Your piece is the floor and sides of a rack drawer that carries 25 kg of tools. Measure from the housing's front face and lower edge, drawer shut.

- Slides: the housing is 434 mm wide inside, and each side needs 13.1 mm for its slide. M4 screws go through the sides 203, 347 and 395 mm back, 65.5 mm up.
- Front panel: a separate plate, its back face 1.2 mm in front of the datum, from 1.5 to 132 mm up. It passes on a 250 N pull or sideways knock.
- Rear wall: a separate piece between the sides, front face 410 mm back, with 18 mm of depth for its joint.
- Room: a crossbar above at 121.8 mm; the housing's rear flanges start 430 mm back. Another unit sits below the datum, and the loaded floor must not reach it.

Build rate is 3,000 a year, for dry rooms.

Floor and sides are one U of 1.5 mm S235, laser cut and folded, so the load crosses no joint between floor and sides. The slide room sets the outside width at 434 - 2 x 13.1 = 407.8 mm.

The floor's underside is 4 mm up. I estimate a sag of 1.5 mm with 25 kg spread out and 3.3 mm with it on a 200 mm square, which stays above the unit below; a test must confirm it. The sides rise to 120 mm, 1.8 under the crossbar.

At the front, floor and sides each turn inward in an 18 mm flange, giving the panel three edges for spot welds. The flanges meet in mitres, which close the floor's corners. The U runs back to 428 mm to take the rear wall's joint. Screw holes are 4.3 mm, so that the M4 shanks locate the slides once the powder is on.

The model, in FreeCAD:

```python
"""Tray."""

import math
import FreeCAD as App
import Part
from FreeCAD import Vector

THICK = 2  # the housing's sheet
THIN = 1.5  # this piece's sheet
RELIEF = 0.5  # corner notches reach this far past a bend
M4_HOLE = 4.3  # ISO 273 fine, 4.14 once coated: the screws' shanks locate the slides
SLEEVE_W = 438  # the housing's outside width
INSIDE_W = SLEEVE_W - 2 * THICK
SLIDE_W = 12.7
SLIDE_Z = 65.5
SIDE_ROOM = SLIDE_W + 0.4  # room for the coat and the bends' scatter
GAP = 1.2  # between the shut front and the housing
TRAY_W = INSIDE_W - 2 * SIDE_ROOM
TRAY_Z, TRAY_TOP = 4, 120  # the loaded floor sags within its own 3U
REAR_Y = 410  # the rear wall's inner face
TRAY_FLANGE = 18  # weld flanges
TRAY_END = REAR_Y + TRAY_FLANGE
TRAY_SCREWS = (203, 347, 395)  # the rear two, over the balls of the open slide


def bend_clear(t):
    """From the outside corner of a bend to the end of its notch."""
    return 2 * t + RELIEF


def section(*corners):
    """Face through square corners, each a point and its radius; the end ones are sharp."""
    edges = []
    end = corners[-1][0]
    for i, (point, radius) in enumerate(corners):
        if radius:
            back = (corners[i - 1][0] - point).normalize() * radius
            ahead = (corners[i + 1][0] - point).normalize() * radius
            middle = point + (back + ahead) * (1 - math.sqrt(0.5))
            edges.append(Part.LineSegment(end, point + back).toShape())
            edges.append(Part.Arc(point + back, middle, point + ahead).toShape())
            end = point + ahead
        else:
            edges.append(Part.LineSegment(end, point).toShape())
            end = point
    return Part.Face(Part.Wire(edges))


x, clear = TRAY_W / 2, bend_clear(THIN)
front = clear - GAP
r = 2 * THIN  # outside radius of the bends; the inside radius is THIN

# floor and sides
tray = section(
    (Vector(-x, front, TRAY_TOP), 0),
    (Vector(-x, front, TRAY_Z), r),
    (Vector(x, front, TRAY_Z), r),
    (Vector(x, front, TRAY_TOP), 0),
    (Vector(x - THIN, front, TRAY_TOP), 0),
    (Vector(x - THIN, front, TRAY_Z + THIN), THIN),
    (Vector(-x + THIN, front, TRAY_Z + THIN), THIN),
    (Vector(-x + THIN, front, TRAY_TOP), 0),
).extrude(Vector(0, TRAY_END - front, 0))

# the floor's weld flange
floor_flange = section(
    (Vector(clear - x, -GAP, TRAY_Z + TRAY_FLANGE), 0),
    (Vector(clear - x, -GAP, TRAY_Z), r),
    (Vector(clear - x, front, TRAY_Z), 0),
    (Vector(clear - x, front, TRAY_Z + THIN), 0),
    (Vector(clear - x, THIN - GAP, TRAY_Z + THIN), THIN),
    (Vector(clear - x, THIN - GAP, TRAY_Z + TRAY_FLANGE), 0),
).extrude(Vector(2 * (x - clear), 0, 0))

# the sides' weld flanges
side_flange = section(
    (Vector(x - TRAY_FLANGE, -GAP, TRAY_Z + clear), 0),
    (Vector(x, -GAP, TRAY_Z + clear), r),
    (Vector(x, front, TRAY_Z + clear), 0),
    (Vector(x - THIN, front, TRAY_Z + clear), 0),
    (Vector(x - THIN, THIN - GAP, TRAY_Z + clear), THIN),
    (Vector(x - TRAY_FLANGE, THIN - GAP, TRAY_Z + clear), 0),
).extrude(Vector(0, 0, TRAY_TOP - TRAY_Z - clear))
side_flanges = [side_flange, side_flange.mirror(Vector(0, 0, 0), Vector(1, 0, 0))]

# the weld flanges meet in mitres, which close the floor's corners
mitre_w = math.sqrt(2) * RELIEF
mitre = Part.makeBox(
    4 * TRAY_FLANGE, THIN, mitre_w, Vector(-2 * TRAY_FLANGE, 0, -mitre_w / 2)
)
mitres = [
    mitre.rotated(Vector(0, 0, 0), Vector(0, 1, 0), side * 45).translated(
        Vector(side * x, -GAP, TRAY_Z)
    )
    for side in (-1, 1)
]

screw_holes = [
    Part.makeCylinder(M4_HOLE / 2, 2 * x, Vector(-x, y, SLIDE_Z), Vector(1, 0, 0))
    for y in TRAY_SCREWS
]

result = tray.multiFuse([floor_flange] + side_flanges).removeSplitter()
result = result.cut(mitres + screw_holes).removeSplitter()
Part.show(result)
```
